Two roller shafts in a robot are each driven by a motor through a toothed belt. Both take the same driven pulley.

- Belt: HTD 5M, 9 mm wide, from a 12-tooth motor pulley. The ratio must be 3:1.
- Shaft: hexagon, 12.7 mm across flats.
- Datum: the side plate's inner face, level with the bearing's inner ring, which is 21.6 mm across. The belt's middle runs 8.2 mm from it.
- The next part on the shaft may start anywhere up to 22.2 mm from the datum.
- The motor pulley's flange is 22 mm across, and its axis at least 62 mm away.
- Torque: 1.8 N m continuous, 12 N m at stall. Speed: 2,510 rpm.
- Two a year, with no money for tooling.

A 3:1 ratio from 12 teeth needs 36, which makes the toothed part 56.2 mm across. A metal pulley with that many grooves and a hexagonal bore means milling and broaching. Printed in nylon powder it comes out whole, and both flanges need no supports.

It is 16.4 mm long and symmetrical, so the belt runs at 8.2 mm whichever way round it goes on. The track is 10 mm for the 9 mm belt. The flanges stand 3.5 mm above the teeth, about twice as high as the back of the belt. Short hubs of 18 mm touch only the bearing's inner ring.

The bore is 12.9 mm, which slides on without filing. At 12 N m each of its six flats carries about 820 N over half its width, on average 14 MPa. The play raises that near the corners, so stall should stay brief.

The part in CadQuery (millimetres):

```python
"""Roller pulley."""

import math
import cadquery as cq

BREAK = 0.4  # lead-in on turned ends and bores
HEX_PRINTED = 12.9
HEX_HUB = 18
BELT_PITCH = 5
BELT_LAND = 0.57
GROOVE_R, GROOVE_SUNK = 1.85, 0.4  # pulley groove for that belt
PULLEY_L, PULLEY_TRACK, PULLEY_RIM = 16.4, 10, 1.5  # over the hubs, between the flanges, flange
ROLLER_TEETH = 36


def pulley_od(teeth):
    return teeth * BELT_PITCH / math.pi - 2 * BELT_LAND


def disc(diameter, z, length):
    return cq.Workplane("XY", origin=(0, 0, z)).circle(diameter / 2).extrude(length)


def grooved(blank, teeth, z, width):
    """Cuts the belt grooves into blank, from z up; a groove lies on x."""
    grooves = (
        cq.Workplane("XY", origin=(0, 0, z))
        .polarArray(pulley_od(teeth) / 2 - GROOVE_SUNK, 0, 360, teeth)
        .circle(GROOVE_R)
        .extrude(width)
    )
    return blank.cut(grooves)


teeth = ROLLER_TEETH

track_z = (PULLEY_L - PULLEY_TRACK) / 2
flange_d = pulley_od(teeth) + 7

hub = disc(HEX_HUB, 0, PULLEY_L).faces("<Z or >Z").edges().chamfer(BREAK)
track = grooved(disc(pulley_od(teeth), track_z, PULLEY_TRACK), teeth, track_z, PULLEY_TRACK)

result = (
    track
    .union(disc(flange_d, track_z - PULLEY_RIM, PULLEY_RIM))
    .union(disc(flange_d, track_z + PULLEY_TRACK, PULLEY_RIM))
    .union(hub)
    .cut(cq.Workplane("XY").polygon(6, HEX_PRINTED / math.cos(math.pi / 6)).extrude(PULLEY_L))
)
```
